A pluggable optical module needs a lid for its case; x runs from the host's stop face (nose negative) and z from the heat-sink face. The lid's top lies at z 8.5 within a width of 18.35 mm, and may rise 1.6 mm more over the nose, which ends at x -68.2 and admits a 12.4 x 7.7 mm plug housing centred at z 4.25. The case offers two 45 degree hooks starting at x -6.5, z 6.9, M1.6 threads at x -55.7, y ±5.8, and shelves at z 3.8 with conductive beads to be pressed to 0.8 mm; the lid also squeezes a 7 x 7.8 mm pad at x -16.8 to 1.15 mm on a card whose top is at z 6.25, shares the 90 N of the cage's flaps at x -29.6, and carries a 27.6 x 15.2 x 0.1 mm label, 200,000 times a year. At the port it presses a conductive gasket round the fibre ferrule from z 6.6 down to z 6.38, at x -57.4 to -55.9, and shuts in the plug's receptacle (top at z 7.6), the ferrule's flange (z 5.75) and its pin keeper (z 6.25). The latch slider's arms run along both sides of the nose, with their inner faces at y ±8.625 and their tops at z 7.1.

I cast the lid in zinc with a simple two-part die and plate it with copper and nickel, so that it conducts where it meets the beads.

The ceiling is 0.8 mm thick, or 0.65 mm under the label. Over the port the mouth reaches z 8.4, which would leave 0.1 mm under a flat top, so the nose steps up to z 10 and keeps 1.6 mm.

The tail has a 45 degree bevel that goes under the hooks; the beads then push the lid up against them. A lap 0.6 mm thick runs along both sides, inside the case's walls, and ends at z 4.6, which sets the beads' height.

The nose overhangs the screws by 12.5 mm, so two skirts reaching down to z 4.7 stiffen it. A pedestal presses the pad. Where the cage's flaps bear, the lid steps down and forms the upper part of each shoulder, with the same bevel as the case.

The label lies in a recess 0.15 mm deep, so it can't rub in the cage.

CAD program (build123d, mm):

```python
"""Cover."""

from functools import cache
from math import radians, tan
from build123d import *

WIDTH, HEIGHT = 18.35, 8.5
HALF = WIDTH / 2
TAIL_X = -4.5
SHOULDER_X = -29.6
NOSE_X = -68.2
CARD_T = 1.0
CARD_Z = 5.25
WALL, EDGE_R, CORNER_R, FLOOR_R, GAP = 0.8, 0.25, 0.4, 0.3, 0.1
DRAFT, INNER_DRAFT = 0.6, 1.5
SEAM_Z = 5.6
NOSE_SEAM_Z = 7.2
NOSE_TOP, STEP_X = 10, (-59, -57.7)
HOOK_X, HOOK_REACH, HOOK_Z, HOOK_HALF, HOOK_R = -6.5, 1.3, 6.9, 8.4, 0.8
TONGUE_X, TONGUE_W, TONGUE_T = 1.5, 13.2, 0.65
SCREW_X, SCREW_Y, SCREW_D, HEAD_D, HEAD_RIM, HEAD_SINK = -55.7, 5.8, 1.6, 3, 0.3, 0.15  # ISO 7046
LABEL_X = -34
LABEL_L = 27.6
LABEL_W = 15.2
LABEL_SINK = 0.15
LEDGES, LEDGE_Y, LEDGE_W, LEDGE_L = (-12.5, -23.5), 7, 0.8, 2.5  # under the card
KEY_Y = 7.5
KEY_T = 1.2
KEY_TOP = 6.5
CARD_ROOM = 0.35
CARD_LIFT = 0.15
SKIRT_X, SKIRT_Y, SKIRT_Z = -55, 7.6, 4.7  # the cover's ribs behind the slider's arms
SEAM_PATH = [(-48.95, 5.05), (-45.1, 5.05), (-43.85, 6.3), (-26.4, 6.3), (-24.8, 7.9), (-6.05, 7.9)]  # the lap's centre line
SEAM_R = 1.3
LAP_T = 0.6
LAP_END = -8.6
SHELF_Z = 3.8
BEAD_H = 1
BEAD_SQUEEZE = 0.2
SHEET = 0.5
ARM_HALF = HALF - GAP / 2
RECESS_Y = ARM_HALF - SHEET - GAP
SHOULDER_BEVEL = (1, 0.35)
PORT_Z = 4.25
PORT_H = 5.1
MOUTH_W = 12.8
MOUTH_H = 8.3
CATCH_X = -67
CATCH_TO_FERRULE = 8.3
LATCH_GAP = 9.7
FERRULE_X = CATCH_X + CATCH_TO_FERRULE
SOCKET_X = (-0.9, 0.3, 1.1)
GUIDE_X = -5.4
MT_W = 6.4
MT_H = 2.5
MT_L = 8
FLANGE_H = 3
FLANGE_L = 2
RIBBON_W = 3
PIN_PITCH = 4.6
KEEPER_T = 0.3
KEEPER_TOP = 2
FLANGE_X, KEEPER_BACK = FERRULE_X + MT_L - FLANGE_L, FERRULE_X + MT_L + KEEPER_T
GASKET_X = -57.4
GASKET_L = 1.5
GASKET_SEAT = 0.88
GASKET_ROOM = 0.6
CARD_PAD_X, CARD_PAD, CARD_PAD_SQUEEZE = -16.8, (7, 7.8, 1.5, 0.5), 0.35
ON_Z = (Align.CENTER, Align.CENTER, Align.MIN)


def lean(height, angle=DRAFT):
    return abs(height) * tan(radians(angle))


def boss(x0, x1, half, foot, crest, y=0, r=CORNER_R):
    """A drafted block along z, with its sizes given at the crest. Subtracted, it is a pocket with that floor."""
    grow = lean(crest - foot, INNER_DRAFT)
    with BuildPart() as block:
        with BuildSketch(Plane(((x0 + x1) / 2, y, foot), (1, 0, 0), (0, 0, crest - foot))):
            RectangleRounded(x1 - x0 + 2 * grow, 2 * (half + grow), r + grow)
        extrude(amount=abs(crest - foot), taper=INNER_DRAFT)
    return block.part


def rounded(corners):
    """The face inside corners (u, v) or (u, v, radius)."""
    with BuildSketch() as face:
        with BuildLine():
            Polyline([c[:2] for c in corners], close=True)
        make_face()
        for u, v, radius in (c for c in corners if len(c) > 2):
            fillet(face.vertices().sort_by_distance((u, v))[0], radius)
    return face.sketch


def side_edges(part, choose):
    """The edges of both side faces whose middle is chosen."""
    return [e for e in part.edges() if abs(abs(e.center().Y) - HALF) < 1e-6 and choose(e.center())]


def along_seam(out, foot, crest):
    """A drafted block whose crest lies so far outside the lap's centre line. Subtracted, it is a pocket with that floor."""
    with BuildPart() as block:
        with BuildSketch(Plane((0, 0, crest), (1, 0, 0), (0, 0, crest - foot))):
            add(rounded([(x, s * y, SEAM_R) for s in (1, -1) for x, y in SEAM_PATH[::s]]))
            offset(amount=out)
        extrude(amount=-abs(crest - foot))
        draft(block.faces() - block.faces().filter_by(Plane.XY), Plane((0, 0, crest), z_dir=(0, 0, crest - foot)), INNER_DRAFT)
    return block.part


@cache
def make_cover():
    heel, card_top, ceiling, (bevel_l, bevel) = HOOK_X - GAP / 2, CARD_Z + CARD_T, HEIGHT - WALL, SHOULDER_BEVEL
    with BuildPart() as cover:
        with BuildSketch(Plane.XZ):  # the bevel at the tail goes under the shell's hooks
            add(rounded([(NOSE_X, NOSE_SEAM_Z), (SHOULDER_X, NOSE_SEAM_Z), (SHOULDER_X, SEAM_Z), (heel, SEAM_Z, HOOK_R), (heel, HOOK_Z + GAP / 2),
                         (heel - HOOK_REACH, HOOK_Z + HOOK_REACH + GAP / 2), (heel - HOOK_REACH, HEIGHT), (STEP_X[1], HEIGHT, 0.4),
                         (STEP_X[0], NOSE_TOP, 0.4), (NOSE_X, NOSE_TOP, EDGE_R)]))
        extrude(amount=HALF, both=True)
        fillet(side_edges(cover, lambda c: c.Z > HEIGHT - GAP and c.X < heel - 2 * HOOK_REACH), EDGE_R - GAP / 2)
        with BuildSketch(Plane.XY.offset(SEAM_Z)):  # the cover's share of the latch shoulders
            add(rounded([(SHOULDER_X, HALF), (SHOULDER_X, HALF - bevel), (SHOULDER_X + bevel_l, HALF)]))
            mirror(about=Plane.XZ)
        extrude(amount=NOSE_SEAM_Z - SEAM_Z, mode=Mode.SUBTRACT)
        with Locations((TAIL_X, 0, HEIGHT)):
            Box(TAIL_X - heel + 2 * HOOK_REACH, 2 * (HOOK_HALF - GAP), HEIGHT - card_top - CARD_ROOM, align=(Align.MAX, Align.CENTER, Align.MAX))
        with BuildSketch(Plane.XY.offset(HEIGHT)):
            add(rounded([(TAIL_X, TONGUE_W / 2), (TAIL_X, -TONGUE_W / 2), (TONGUE_X, -TONGUE_W / 2, 0.3), (TONGUE_X, TONGUE_W / 2, 0.3)]))
        extrude(amount=-TONGUE_T)
        # Lap, and the room for parts, card, keys, ribbon, plug and receptacle
        add(along_seam(LAP_T / 2, ceiling, SHELF_Z + BEAD_H - BEAD_SQUEEZE).split(Plane.YZ.offset(LAP_END), Keep.BOTTOM))
        room = along_seam(-LAP_T / 2 - GAP, SHELF_Z, ceiling)
        add(room.fillet(FLOOR_R, room.edges().group_by(Axis.Z)[-1]), mode=Mode.SUBTRACT)
        for x0, x1, half, y, top in (
                (LAP_END - GAP, 0, HOOK_HALF - GAP, 0, card_top + CARD_ROOM),
                *((HOOK_X, 0, KEY_T / 2 + GAP, s * (KEY_Y + KEY_T / 2), KEY_TOP + 2 * CARD_ROOM) for s in (1, -1)),
                (KEEPER_BACK, KEEPER_BACK + 3, RIBBON_W, 0, NOSE_SEAM_Z),
                (NOSE_X - 1, FERRULE_X + GUIDE_X - GAP, MOUTH_W / 2 + 2 * GAP, 0, PORT_Z + MOUTH_H / 2),
                (NOSE_X - 1, FERRULE_X + SOCKET_X[2] + GAP, LATCH_GAP / 2 + 2 * GAP, 0, PORT_Z + PORT_H / 2 + WALL + GAP)):
            add(boss(x0, x1, half, SHELF_Z, top, y, 2 * GAP), mode=Mode.SUBTRACT)
        # Skirts and a middle rib carry the nose past the screws; the rib presses the gasket and shuts ferrule and keeper in
        for s in (1, -1):
            add(boss(NOSE_X + 2 * GAP, SKIRT_X, (RECESS_Y - SKIRT_Y - GAP) / 2, ceiling, SKIRT_Z, s * (RECESS_Y + SKIRT_Y) / 2, GAP))
        add(boss(GASKET_X, GASKET_X + GASKET_L + GASKET_ROOM - GAP, MT_W / 2 + GASKET_SEAT - GAP, ceiling, PORT_Z + MT_H / 2 + GASKET_SEAT))
        add(boss(GASKET_X + GASKET_L + GASKET_ROOM - 2 * GAP, KEEPER_BACK - KEEPER_T - 2 * GAP, MT_W / 2, ceiling, PORT_Z + FLANGE_H / 2 + GAP))
        add(boss(FLANGE_X, KEEPER_BACK + CORNER_R, PIN_PITCH / 2, ceiling, PORT_Z + KEEPER_TOP + GAP))
        # The card pad presses the card on its ledges; the stops over them clear the thickest card
        add(boss(CARD_PAD_X - CARD_PAD[0] / 2, CARD_PAD_X + CARD_PAD[0] / 2, CARD_PAD[1] / 2, ceiling, card_top + CARD_PAD[2] - CARD_PAD_SQUEEZE))
        for x in LEDGES:
            for s in (1, -1):
                add(boss(x, x + LEDGE_L, LEDGE_W, ceiling, card_top + CARD_LIFT, s * (LEDGE_Y + LEDGE_W / 3)))
        with BuildSketch(Plane.XY.offset(HEIGHT)):
            with Locations((LABEL_X, 0)):
                RectangleRounded(LABEL_L + 1, LABEL_W + 0.6, 0.8)
        extrude(amount=-LABEL_SINK, mode=Mode.SUBTRACT)
        with Locations([(SCREW_X, s * SCREW_Y, HEIGHT - HEAD_SINK - HEAD_RIM) for s in (1, -1)]):
            Cylinder(HEAD_D / 2 + HEAD_SINK, 1, align=ON_Z, mode=Mode.SUBTRACT)
            CounterSinkHole(SCREW_D / 2 + GAP, HEAD_D / 2, HEIGHT - NOSE_SEAM_Z, 90)
    return cover.part


result = make_cover()
```
